Design the outer cover of a delivery robot's locker box, 100 a year, for rain and sun; an inner frame carries the parcels. It goes round a floor and a top frame, both 424 x 584 mm with rounded corners and a bowed front, at heights of 405 and 1,091 mm, and ends under the roof at 1,096. Eight angles, spot-welded inside it afterwards, are screwed to the two and hold it. From the robot's centre, with the front toward -y, floor and top frame reach from y -297 to 287, and each side's doors fill y -238.5 to 238.5 and heights 409 to 1,010, and their front edges swing inward a little. Below the doors, from y -94 to 239, the floor and a sill under it reach out to a width of 430 mm, at heights of 402 to 408. The chassis top is at 401, but in front of it the cover hangs down to about 360. At the cover's sides the chassis' front face leans back 8 degrees, from y -115 at 361 to y -109 at the top, where its edge is rounded by 14 mm. The rear needs a 320 x 480 mm service opening centred at 750, and at 1,050 a 70 mm fan in the middle, a speaker, and 22 and 16 mm buttons at x ±130. A camera looks out in front at 1,038 through a 122 x 24 mm window, and each side has a 44 x 5 mm lamp.

With no parcel load to carry, 1.5 mm 5052 is enough. All openings are laser-cut in one flat blank, which is rolled round and welded shut. The seam runs up the middle of the back, because there the service opening removes most of it: of 694 mm, 480 are open and 214 are welded. The seam also crosses the fan's grille. Slots right across it would open another 40 mm, but the nine bars between them are only 2 mm wide, so they would melt away under the weld. A plain strip 12 mm wide therefore runs up the middle of the grille. About half of it lies in front of the fan's hub; the rest takes 15% of the open area round the hub. Inside, the weld is ground flush there, because the fan lies against the cover and its hub turns only 1 mm behind it.

Inside, the cover stands 1.5 mm clear of floor and top frame, so small errors in the rolling don't stop it from going on. The corners have a 22 mm radius, and a 4 mm straight separates each front corner from the bow, so the two bends don't run into each other.

Each side has one opening of 481 x 606 mm for all three doors, without bars between them. It starts at y -241, 2.5 mm ahead of the doors, to give their front edges room to swing. From y -95 to 240 the strip below it is cut away too, so that the cover can come down past the floor's wide part and its sill.

The model, in build123d:

```python
"""Box skin."""

import math
from build123d import *

DECK_Z = 323
RISER_Z = 401
CHEEK_LEAN = 8
CHEEK_Y = -120
CHEEK_R = 14
BOX_HALF, BOX_FRONT, BOX_REAR, BOX_R, BOX_BOW, BOX_TOP, APRON_Z, SKIN_T = 215, -300, 290, 22, 1900, 1100, 361, 1.5
OPENING_Y = 240
SHELF_TOPS = (408, 686, 889, 1013)
OPENING_TOP = 1014
SILL_Y = -95
OPENING_FRONT = -241  # the doors' heels swing 1.2 clear of it
WINDOW = (122, 24)
WINDOW_Z = 1038
LIGHT = (44, 5)
LIGHT_AT = (-99, 1050)
ROOF_T = 4
ROOF_Z = BOX_TOP - ROOF_T
PANEL_OPENING = (320, 480)
PANEL_Z = 750
PANEL_PITCH = (344, 230)
FAN_PITCH = 61.5
FAN_BORE = 67
VENT_W = 4
VENT_PITCH = 6
VENT_STRIP = 12  # left plain for the welded seam
BUTTON_Z = 1050
STOP_X = 130
POWER_X = -130
SPEAKER_X = -60
HANG = (Align.CENTER, Align.CENTER, Align.MAX)
CLINCH = {3: (4.2, 6.3, 1.5), 4: (5.4, 7.9, 2), 6: (8.7, 11, 4), 8: (10.5, 12.7, 5.5)}  # hole, body, height


def sin(angle):
    return math.sin(math.radians(angle))


def cos(angle):
    return math.cos(math.radians(angle))


def tan(angle):
    return math.tan(math.radians(angle))


def polar(r, angle, x=0, y=0):
    return x + r * cos(angle), y + r * sin(angle)


def circle_of(pcd, count, start=0):
    return [polar(pcd / 2, start + 360 * k / count) for k in range(count)]


def corners(width, length, x=0, y=0):
    return [(x + i * width / 2, y + j * length / 2) for i in (-1, 1) for j in (-1, 1)]


def holes(d, depth, spots, plane=Plane.XY):
    """Feature: holes that run against the plane's normal."""
    with Locations(plane), Locations(*spots):
        Cylinder(d / 2, depth, align=HANG, mode=Mode.SUBTRACT)


SKIN_FLAT = 4  # straight between the bow and each corner


def box_plan(inset=0):
    """The bow runs over a short straight into each front corner."""
    r, bow, x = BOX_R - inset, BOX_BOW - inset, BOX_HALF - BOX_R
    turn = math.degrees(math.asin((x - SKIN_FLAT) / (BOX_BOW - BOX_R)))
    bow_end = Vector(polar(bow, turn - 90, 0, BOX_FRONT + BOX_BOW))
    corner = bow_end + Vector(polar(SKIN_FLAT / cos(turn), turn))
    centre, rear = corner - Vector(polar(r, turn - 90)), BOX_REAR - BOX_R
    across = lambda p: Vector(-p.X, p.Y)
    with BuildSketch() as sketch:
        with BuildLine():
            ThreePointArc(across(bow_end), (0, BOX_FRONT + inset), bow_end)
            Line((-x, rear + r), (x, rear + r))
            for side in (lambda p: p, across):
                Line(side(bow_end), side(corner))
                ThreePointArc(side(corner), side(centre + Vector(polar(r, -45))), side(centre + Vector(r, 0)))
                Line(side(centre + Vector(r, 0)), side(Vector(x + r, rear)))
                ThreePointArc(*(side(Vector(polar(r, a, x, rear))) for a in (0, 45, 90)))
        make_face()
    return sketch.sketch


FRONT = Plane((0, BOX_FRONT, WINDOW_Z), x_dir=(1, 0, 0), z_dir=(0, -1, 0))
REAR = Plane((0, BOX_REAR, BUTTON_Z), x_dir=(-1, 0, 0), z_dir=(0, 1, 0))
PANEL = REAR.shift_origin((0, BOX_REAR, PANEL_Z))
PANEL_SCREWS = [(s * PANEL_PITCH[0] / 2, k * PANEL_PITCH[1]) for s in (-1, 1) for k in (-1, 0, 1)]
FAN_STUDS = corners(FAN_PITCH, FAN_PITCH)
SPEAKER_HOLES = [(x - SPEAKER_X, y) for x, y in [(0, 0), *circle_of(14, 6), *circle_of(26, 6, 30)]]

apron = lambda z: (CHEEK_Y - 1.5 + (z - DECK_Z) * tan(CHEEK_LEAN), z)
with BuildPart() as skin:
    with BuildSketch(Plane.XY.offset(APRON_Z)):
        add(box_plan())
        add(box_plan(SKIN_T), mode=Mode.SUBTRACT)
        Rectangle(0.3, 400, align=(Align.CENTER, Align.MIN), mode=Mode.SUBTRACT)  # welded seam
    extrude(amount=ROOF_Z - APRON_Z)
    with BuildSketch(Plane.YZ) as side:
        Polygon(apron(DECK_Z), (400, DECK_Z), (400, RISER_Z + 0.5), apron(RISER_Z + 0.5), align=None)
        fillet(side.vertices().sort_by_distance(apron(RISER_Z))[0], CHEEK_R)
        with Locations((OPENING_FRONT, SHELF_TOPS[0])):
            RectangleRounded(OPENING_Y - OPENING_FRONT, OPENING_TOP - SHELF_TOPS[0], 0.8, align=Align.MIN)
        with Locations((SILL_Y, RISER_Z)):
            Rectangle(OPENING_Y - SILL_Y, 10, align=Align.MIN)
        with Locations(LIGHT_AT):
            SlotOverall(*LIGHT)
    extrude(amount=300, both=True, mode=Mode.SUBTRACT)
    with BuildSketch(FRONT):
        RectangleRounded(*WINDOW, 4)
    extrude(amount=-5, mode=Mode.SUBTRACT)
    with BuildSketch(PANEL):
        RectangleRounded(*PANEL_OPENING, 12)
        with Locations(*PANEL_SCREWS):
            Circle(CLINCH[4][0] / 2)
    extrude(amount=-3, mode=Mode.SUBTRACT)
    holes(22.3, 3, [(-STOP_X, 0)], REAR)  # 22 mm panel standard
    holes(16.2, 3, [(-POWER_X, 0)], REAR)
    holes(3, 3, SPEAKER_HOLES, REAR)
    with BuildSketch(REAR):  # the fan's grille
        for y in (VENT_PITCH * (k - 4.5) for k in range(10)):
            length = round(math.sqrt((FAN_BORE - 2) ** 2 - 4 * y**2))
            with Locations((0, y)), GridLocations((length + VENT_STRIP) / 2, 0, 2, 1):
                SlotOverall((length - VENT_STRIP) / 2, VENT_W)
    extrude(amount=-3, mode=Mode.SUBTRACT)
    holes(4, 3, FAN_STUDS, REAR)

result = skin.part
```
